This body gathers the oil of six pump elements in a tank. Datum: shaft axis, z up from the underside.

Below, elements sit every 60° from 0°. Each has its outlet at radius 60, a 4 mm valve spring at 55, a 15.25 mm face seal centred at 57.5, and M6 screws at radius 56, 14 mm to either side. Those at 0, 120 and 240° reach 765 bar and push outward with 2.2 kN on 5 mm dowels at radius 42. The others reach 98 bar and join the first three through a 7 mm check ball.

A bearing, 47 × 12 mm, starts at z = 3. A housing's 47.97 mm spigot, 14.5 mm long, ends 0.5 mm above it; its M6 screws are at radius 48, at 30, 150 and 270°.

Also fit a G1/4 outlet and two M12 × 1 valve cartridges, with noses 14 mm long: a relief, whose nose clamps a loose seat, 3 mm thick, on a 4 × 1.5 mm O-ring, and an unloader with a 5 mm spool. 500 a year.

Bearing, gap and spigot add up to 3 + 12 + 0.5 + 14.5 = 30 mm, which sets the thickness. That holds two layers of 7 mm galleries, at z = 9 and 20, with 4 mm between them, so high- and low-pressure passages can cross.

A hexagon, 138 mm across flats, lets every gallery leave square to a flat. Each runs through two outlets and passes 30 mm from the axis, leaving 2.5 mm to the central bore. Treated as a hole near a flat face at 765 bar, that web sees 4 × 76.5 × 3.5² / (6² − 3.5²) = 158 MPa. Pre-hardened 42CrMo4 carries it without heat treatment after machining.

Seven gallery mouths are shut by a ball under a set screw, sealing on the drilled edge. The check and both valves have cavities in two other flats, with drains from the valves to the tank.

The block is milled from plate, and its long galleries are drilled from both ends in a jig. The unloader's bore is honed last, after deburring.

The part in FreeCAD (millimetres):

```python
"""Manifold."""

import FreeCAD as App
import Part
from FreeCAD import Vector
from math import cos, radians, sin

Z = Vector(0, 0, 1)


class Thread:
    def __init__(self, d, pitch, core):
        self.d, self.pitch, self.core = d, pitch, core


class Plug:
    def __init__(self, thread, bore, seat, ball=0):
        self.thread, self.bore, self.seat, self.ball = thread, bore, seat, ball


class Bore:
    def __init__(self, at, way, d, depth, flat=False, thread=None, tapped=0):
        self.at, self.way, self.d, self.depth = at, way, d, depth
        self.flat, self.thread, self.tapped = flat, thread, tapped


def tapped(at, way, thread, length, depth=None, flat=False):
    return Bore(at, way, thread.core, depth or length + 2 * thread.pitch, flat, thread, length)


def polar(r, angle, z=0):
    return Vector(r * cos(radians(angle)), r * sin(radians(angle)), z)


M6 = Thread(6, 1, 5)
M10 = Thread(10, 1.5, 8.5)
M12F = Thread(12, 1, 11)
G14 = Thread(13.16, 1.337, 11.8)
VALVE_GAP = 0.3
GROOVE_15 = 1.15
MANIFOLD_AF, MANIFOLD_T, LIP, LIP_D = 138, 30, 3, 42
BELL_SCREWS = [polar(48, a) for a in (30, 150, 270)]
CENTRE_D = 48
LOWER_OD = 47
LOWER_W = 12
LOWER_BORE = LOWER_OD - 0.02
LOWER_SHOULDER = LIP + LOWER_W
MANIFOLD_BORE = [(CENTRE_D, MANIFOLD_T), (CENTRE_D, LOWER_SHOULDER + 1), (LOWER_BORE, LOWER_SHOULDER + 0.1), (LOWER_BORE, LIP), (LIP_D, LIP), (LIP_D, 0)]
THROAT_R = 55
PORT_R = 60
ELEMENT_SCREWS, STATIONS = [(56, 14), (56, -14)], range(0, 360, 60)  # small and large plungers take turns
DOWEL_D = 5
DOWEL_UP = 6
DOWEL_R = 42
SPRING_HOLE_D = 4.3
SPRING_HOLE_L = 4
GALLERY_PLUG = Plug(M10, 7, 13, 8)
CHECK_PLUG = Plug(M12F, 8.5, 12.5)
RISER_D, LOW_Z, HIGH_Z = 4, 9, 20
STAGE_D = 5
STAGE_DEPTH = 27
NOSE_END = -14
SEAT_T = 3
HOUSING_STUD = 8
STEM_D = 5
PORT_STUD = 12


def gallery_mouth(station, side, z):
    """Where the gallery through a station's port leaves the manifold's flat that faces toward side."""
    return polar(PORT_R, station, z) + polar(MANIFOLD_AF / 2 - PORT_R * cos(radians(30)), side), polar(1, side)


def port(at, way, thread, stud, depth=None, flat=False):
    """A tapped hole whose thread runs 1.5 pitches past the stud that is screwed into it."""
    return tapped(at, way, thread, round(stud + 1.5 * thread.pitch + 0.05, 1), depth, flat)


def drilling(at, out, plug, depth, flat=False):
    """A passage, and the tapped mouth that ends at its sealing edge."""
    point = 0.3 * (plug.thread.core - plug.bore) if plug.ball else 0
    return [tapped(at, -out, plug.thread, plug.seat - point - 1.5 * plug.thread.pitch, plug.seat - point, not plug.ball), Bore(at, -out, plug.bore, depth, flat)]


def valve_cavity(at, out, thread, stud, drain_out, drain_l, feed_l=0):
    """A valve's tapped hole with a flat floor and a drain to the tank; for a relief, also the seat's gland and its feed."""
    depth = -NOSE_END - VALVE_GAP + SEAT_T * bool(feed_l)
    hole = port(at, -out, thread, stud - VALVE_GAP, depth, True)
    drain = Bore(at - out * (hole.tapped + 2.1) + drain_out * drain_l, -drain_out, 4, drain_l - thread.core / 2 + 1.5)
    return [hole, drain, *[Bore(at, -out, 7.2, depth + GROOVE_15, True), Bore(at, -out, 3, feed_l)] * bool(feed_l)]


OUTLET, OUTLET_WAY = gallery_mouth(0, 30, HIGH_Z)
CHECK_AT, CHECK_WAY = gallery_mouth(120, 150, HIGH_Z)  # from the large plungers' gallery into a small plunger's riser
UNLOADER_AT, PRESET_WAY = gallery_mouth(300, 330, HIGH_Z)  # across a large plunger's riser to the small plungers' gallery
SAFETY_AT = UNLOADER_AT + polar(38, 60)  # both presets face sideways, and are set with the pump running over a tray
MANIFOLD_PLUGS = [gallery_mouth(*end) for end in ((240, 210, HIGH_Z), (60, 30, HIGH_Z), (180, 210, HIGH_Z), (60, 90, LOW_Z), (120, 90, LOW_Z), (240, 270, LOW_Z), (300, 270, LOW_Z))]
MANIFOLD_HOLES = [
    *[port(p + Z * MANIFOLD_T, -Z, M6, 9) for p in BELL_SCREWS],
    *[port(polar(x, a) + polar(y, a + 90), Z, M6, 8) for a in STATIONS for x, y in ELEMENT_SCREWS],
    *[h for a in STATIONS for h in (Bore(polar(PORT_R, a), Z, RISER_D, HIGH_Z), Bore(polar(THROAT_R, a), Z, SPRING_HOLE_D, SPRING_HOLE_L, True))],
    *[h for mouth in MANIFOLD_PLUGS for h in drilling(*mouth, GALLERY_PLUG, MANIFOLD_AF / 2 + 0.5)],
    port(OUTLET, -OUTLET_WAY, G14, PORT_STUD), Bore(OUTLET, -OUTLET_WAY, GALLERY_PLUG.bore, MANIFOLD_AF / 2 + 0.5),
    *drilling(CHECK_AT, CHECK_WAY, CHECK_PLUG, STAGE_DEPTH, True), Bore(CHECK_AT, -CHECK_WAY, STAGE_D, 50),
    *valve_cavity(UNLOADER_AT, PRESET_WAY, M12F, HOUSING_STUD, polar(1, 240), 17.5), Bore(UNLOADER_AT, -PRESET_WAY, STEM_D - 0.2, 48),
    *valve_cavity(SAFETY_AT, PRESET_WAY, M12F, HOUSING_STUD, -Z, HIGH_Z, 29),
]
UNLOADER_BORE = Bore(UNLOADER_AT, -PRESET_WAY, STEM_D, 38, True)
DOWEL_HOLES = [Bore(polar(DOWEL_R, a), Z, DOWEL_D - 0.02, DOWEL_UP + 0.5) for a in STATIONS[::2]]


def turned(at, way, corners):
    """Stacks cylinders and cones along an outline of (diameter, z) corners, with z rising from at along way."""
    pieces = []
    for (d1, z1), (d2, z2) in zip(corners, corners[1:]):
        if z2 == z1:
            continue
        if d1 == d2:
            pieces.append(Part.makeCylinder(d1 / 2, z2 - z1, at + way * z1, way))
        else:
            pieces.append(Part.makeCone(d1 / 2, d2 / 2, z2 - z1, at + way * z1, way))
    return pieces[0].multiFuse(pieces[1:]) if len(pieces) > 1 else pieces[0]


def drill(body, *bores):
    tools = []
    for h in bores:
        mouth = [(h.thread.d, 0), (h.thread.d, h.tapped), (h.d, h.tapped)] if h.thread else [(h.d, 0)]
        tools.append(turned(h.at, h.way, [*mouth, (h.d, h.depth), (0, h.depth + (0 if h.flat else 0.3 * h.d))]))
    return body.cut(tools).removeSplitter()


def hollow(body, corners):
    return body.cut(turned(Vector(0, 0, 0), Z, corners[::-1]))


def manifold_blank():
    points = [polar(MANIFOLD_AF / cos(radians(30)) / 2, a) for a in STATIONS]
    return Part.Face(Part.makePolygon(points + points[:1])).extrude(Z * MANIFOLD_T)


part = hollow(manifold_blank(), MANIFOLD_BORE)
result = drill(part, *MANIFOLD_HOLES, *DOWEL_HOLES, UNLOADER_BORE)
Part.show(result)
```
